The controller of a workshop press shows its state by a row of five red 3 mm lamps. Please design the pane in front of them, for 300 controllers a year.

Datum is the middle of the row. The lamps shine through 3.5 mm holes in the plastic cover at x = -33.75, -20.25, -6.75, 6.75 and 33.75. The cover's wall is 2 mm thick there, and we will sink a seat into its front to suit your pane; at least 1 mm of wall must stay behind it. A printed self-adhesive film then goes over the front, with a 3.5 mm hole at each lamp, and must lie flat. Another pane begins 8 mm above the row.

Unlit lamps should not show. Oily fingers touch the front, and nothing may get in through the lamp holes. There is no load but a fingertip.

A single strip over all five holes is easier to seat and seal than five small discs.

The holes span 67.5 + 3.5 = 71 mm. I add 2 mm all round as a lap for the glue, which makes the pane 75 x 7.5. Its upper edge is then 3.75 from the row, well clear of the next pane. The film's holes are no larger than the cover's, so the film covers the whole lap and holds the edge down.

Thickness is 1 mm. That is half the wall, so the pane can lie flush with the front and leave the other half behind it.

Red acrylic passes the lamps' own colour and looks dark when they are off. It is cut by laser from sheet, which needs no tool at 300 a year. The corners are rounded to 0.8, so that the seat can be moulded with round corners too.

The part in CadQuery (millimetres):

```python
"""Lamp window."""

import cadquery as cq

DIGIT_PITCH = 13.5
WINDOW_CORNER = 0.8
LAMP_V = 5
LAMPS = [(k * DIGIT_PITCH, LAMP_V) for k in (-2.5, -1.5, -0.5, 0.5, 2.5)]
LAMP_HOLE = 3.5
PANE_T = 1
PANE_LAP = 2


def window(width, height):
    """A red pane, which laps what it covers."""
    return (
        cq.Workplane("XY")
        .rect(width + 2 * PANE_LAP, height + 2 * PANE_LAP)
        .extrude(PANE_T)
        .edges("|Z")
        .fillet(WINDOW_CORNER)
    )


result = window(2 * LAMPS[-1][0] + LAMP_HOLE, LAMP_HOLE)
```
